Upright shaft of a grease pump, 35 rpm, 90 N m, 300 a year. Heights start at the foot bearing's seat in the housing.

- **Foot bearing 30206:** bore 30, inner ring up to 17.25; a loose spacer above it to 47.
- **Worm wheel:** bore 32, 47 to 83, key 10 x 8 x 28.
- **Ball bearing 6307:** bore 35, 104 to 125, on a 0.5 shim. It must slide off upward.
- **Lip seal:** on 35, 131 to 138.
- **Eccentric:** bore 30, 139 to 165.3, key 8 x 7 x 20; a 3 mm vane on top, then a circlip 30 x 1.5.
- **Paddle hub:** bore 24, 197 to 237, key 8 x 7 x 28; 6 mm washer and M16 lock nut, 19.6 high.

The eccentric pushes sideways with 11.5 kN at height 149, and this force turns with the shaft. Oil below the seal, grease above. Life 3,000 hours.

Bearings and hubs go on from one end or the other, so the shaft is thickest in the middle. A collar of 44 stands between wheel and ball bearing. Below it come 32 and 30; above it 35, 30, 24 and M16. The whole is 267 long.

The side force acts 34.5 above the ball bearing's middle: 11.5 kN × 34.5 = 397 N m. On 35 diameter that is 94 MPa. Because the force turns with the shaft, this stress doesn't reverse at each turn. Tempered 42CrMo4 carries it well.

For the same reason the bearing's inner ring can sit loosely. Its journal is 34.98. I induction-harden it together with the seal's track to 52 HRC, against wear from the ring and the lip.

The shaft is turned, its keyways are milled, and all seats but the paddles' are ground between centres. The paddle seat ends 2 below the hub's top, so the nut clamps the hub and not the shaft.

The model, in CadQuery:

```python
"""Main shaft. The solid's z = 0 is its lower end, level with the foot bearing's seat.

Names that end in _Z, _TOP or _BOTTOM are heights above the floor, which lies 49 below that seat.
"""

from math import radians, tan
import cadquery as cq

KEYS = {14: (5, 5, 3, 2.3), 24: (8, 7, 4, 3.3), 30: (8, 7, 4, 3.3), 32: (10, 8, 5, 3.3)}  # DIN 6885: width, height, depth in shaft and hub
KEYWAY_R = 0.5
K6, G6 = 0.007, 0.01  # what a pressed bearing's journal has over its nominal radius, and a sliding seat under it
RELIEF_R, RELIEF_DEPTH, RELIEF_W, RELIEF_RAMP = 0.8, 0.3, 2.5, 15  # DIN 509 E, at the shoulder of each ground seat
CENTRE_D = 5
WHEEL_HUB_L = 36
WHEEL_BORE = 32
WORM_Z = 114
WHEEL_KEY_L = 28
ECCENTRIC_KEY_L = 20
PADDLE_KEY_L = 28
SHIM_T = 0.5
FOOT_BEARING = (30, 62, 17.25)
TOP_BEARING = (35, 80, 21)
TOP_JOURNAL_D = TOP_BEARING[0] - 2 * G6  # g6: the load stands still on the inner ring, which slides off the shaft upward
SHAFT_BOTTOM, SHAFT_TOP, SHAFT_D, SHAFT_COLLAR_D = 49, 316, 30, 44
SHAFT_THREAD, SHAFT_UNDERCUT = 16, (1.5, 5, 30)  # DIN 76 B: depth, width, ramp
WHEEL_BOTTOM, WHEEL_TOP = WORM_Z - WHEEL_HUB_L / 2, WORM_Z + WHEEL_HUB_L / 2
TOP_BEARING_Z = 153
SHAFT_COLLAR_TOP = TOP_BEARING_Z - SHIM_T
PADDLE_Z = 246
PADDLE_HUB = 40
PADDLE_BORE = 24
PADDLE_SEAT_TOP = PADDLE_Z + PADDLE_HUB - 2
ECCENTRIC_Z = 188
VANE_Z = 214.3
VANE_T = 3
VANE_TOP, CIRCLIP_PLAY = VANE_Z + VANE_T, 0.3  # the circlip enters its groove over a vane of the thickest sheet
CIRCLIP_Z = VANE_TOP + CIRCLIP_PLAY
CIRCLIP_GROOVE_D = 28.6
CIRCLIP_GROOVE_W = 1.6


def outline(points):
    """A sketch through points (u, v), or (u, v, radius) where the corner is rounded."""
    corners = [p[:2] for p in points]
    sketch = cq.Sketch().polygon([*corners, corners[0]])
    for u, v, radius in (p for p in points if len(p) == 3):
        sketch = sketch.vertices(cq.selectors.NearestToPointSelector((u, v, 0))).fillet(radius).reset()
    return sketch


def section(points, zero=0):
    """Half section (r, z) of a round piece whose origin lies at the height zero."""
    return outline([(p[0], p[1] - zero, *p[2:]) for p in points])


def key_place(d, z):
    """Where the key lies in a shaft of diameter d along z: on its +x side."""
    return cq.Plane(origin=(d / 2 - KEYS[d][2], 0, z), xDir=(0, 0, 1), normal=(1, 0, 0))


def relief(r, shoulder, way, depth=RELIEF_DEPTH, width=RELIEF_W, ramp=RELIEF_RAMP):
    """Rising points of the undercut between a seat and its shoulder; the seat lies above it (way 1) or below (-1). In a bore the depth is negative."""
    root, floor = round(r - depth, 1), round(width - abs(depth) / tan(radians(ramp)), 1)
    return [(root, shoulder, RELIEF_R), (root, shoulder + way * floor), (r, shoulder + way * width)][::way]


def centre_hole(end, way):
    """Points of the 60 degree centre in a shaft's lower (way 1) or upper (-1) end."""
    return [(0, end + way * CENTRE_D / 2 / tan(radians(30))), (CENTRE_D / 2, end)][::way]


def keyway(shaft_d, length, z):
    """The room of a key in its shaft, around the height z."""
    width, height, _, _ = KEYS[shaft_d]
    return (
        cq.Workplane(key_place(shaft_d, z))
        .slot2D(length, width)
        .extrude(height)
        .faces("<X")
        .edges()
        .fillet(KEYWAY_R)
    )


SHAFT_KEYS = [(WHEEL_BORE, WHEEL_KEY_L, WORM_Z), (SHAFT_D, ECCENTRIC_KEY_L, (ECCENTRIC_Z + VANE_Z) / 2), (PADDLE_BORE, PADDLE_KEY_L, PADDLE_Z + PADDLE_HUB / 2)]

foot, top, wheel, cam, paddle = FOOT_BEARING[0] / 2 + K6, TOP_JOURNAL_D / 2, WHEEL_BORE / 2 - G6, SHAFT_D / 2 - G6, PADDLE_BORE / 2 - 0.03
collar, thread, clip, clip_top = SHAFT_COLLAR_D / 2, SHAFT_THREAD / 2, CIRCLIP_GROOVE_D / 2, CIRCLIP_Z + CIRCLIP_GROOVE_W
profile = section([*centre_hole(SHAFT_BOTTOM, 1), (foot - 1, SHAFT_BOTTOM), (foot, SHAFT_BOTTOM + 1), *relief(foot, WHEEL_BOTTOM + 1, -1),
                   (wheel - 0.3, WHEEL_BOTTOM + 1), (wheel, WHEEL_BOTTOM + 2), *relief(wheel, WHEEL_TOP, -1), (collar, WHEEL_TOP), (collar, SHAFT_COLLAR_TOP),
                   *relief(top, SHAFT_COLLAR_TOP, 1), (top, ECCENTRIC_Z - 1.5), (top - 0.6, ECCENTRIC_Z), *relief(cam, ECCENTRIC_Z, 1),
                   (cam, CIRCLIP_Z), (clip, CIRCLIP_Z), (clip, clip_top), (cam, clip_top), (cam, PADDLE_Z - 0.5), (cam - 0.5, PADDLE_Z),
                   (paddle, PADDLE_Z, 0.5), (paddle, PADDLE_SEAT_TOP - 1), (paddle - 1, PADDLE_SEAT_TOP),
                   *relief(thread, PADDLE_SEAT_TOP, 1, *SHAFT_UNDERCUT), (thread, SHAFT_TOP - 1.5), (thread - 1.5, SHAFT_TOP), *centre_hole(SHAFT_TOP, -1)], SHAFT_BOTTOM)
shaft = cq.Workplane("XZ").placeSketch(profile).revolve(360, (0, 0, 0), (0, 1, 0))
for d, length, z in SHAFT_KEYS:
    shaft = shaft.cut(keyway(d, length, z - SHAFT_BOTTOM))

result = shaft
```
